Close the top of a caster's swivel against dust and keep its grease in. The swivel's sleeve ends in a flat ring, 110 mm outside, with four M5 threads on a 100 mm circle at 45 degrees; take this ring's face as datum. A turning nut, 70 mm across, and the kingpin's end stand 15 mm above it. Two beam plates pass on either side, 120 mm apart. The frame is 44 mm above and comes some 18 mm nearer when the beam rocks. No load acts on it, and 200 are needed a year.

At 200 a year a press tool for a drawn cup doesn't pay, so the cap is turned from a sawn disc of S235 and zinc-plated.

The hollow is 78 across and 17 deep, which clears the turning nut by 4 at the side and 2 on top. With a 3 mm roof the cap stands 20 high, about 6 below the frame when the beam has rocked fully.

The flange is 116 across and 3 thick. It covers the sleeve's rim by 3 all round, so dirt doesn't settle on the joint, and still drops between the beam plates with 2 to spare on each side.

The wall is 4 thick, 86 outside. That leaves the M5 cap screws' 8.5 heads nearly 3 mm from the wall on their 100 circle. The four 5.5 holes are drilled in a jig.

CAD program (OpenSCAD, mm):

```openscad
// Swivel cap.

$fn = 192;

SLEEVE_D = 110;
CAP_PCD = 100;
SWIVEL_CAP_T = 3;
SWIVEL_CAP_H = 20;
CLEAR_5 = 5.5;

flange = SLEEVE_D / 2 + 3;
room = 39;
t = SWIVEL_CAP_T;
high = SWIVEL_CAP_H;
wall = 4;
edge = 0.5;      // chamfer of the flange and the mouth
top_edge = 1.5;  // chamfer of the top
eps = 0.01;

// Through holes along z, evenly spaced on a pitch circle.
module holes(d, pcd, count, start = 0) {
    for (k = [0 : count - 1])
        rotate([0, 0, start + 360 * k / count])
            translate([pcd / 2, 0, -eps])
                cylinder(d = d, h = t + 2 * eps);
}

// The section of the cap as (radius, z) points.
module half_section() {
    polygon([
        [room, edge], [room + edge, 0],
        [flange - edge, 0], [flange, edge],
        [flange, t - edge], [flange - edge, t],
        [room + wall, t],
        [room + wall, high - top_edge], [room + wall - top_edge, high],
        [0, high],
        [0, high - t],
        [room, high - t]
    ]);
}

difference() {
    rotate_extrude() half_section();
    holes(CLEAR_5, CAP_PCD, 4, 45);
}
```
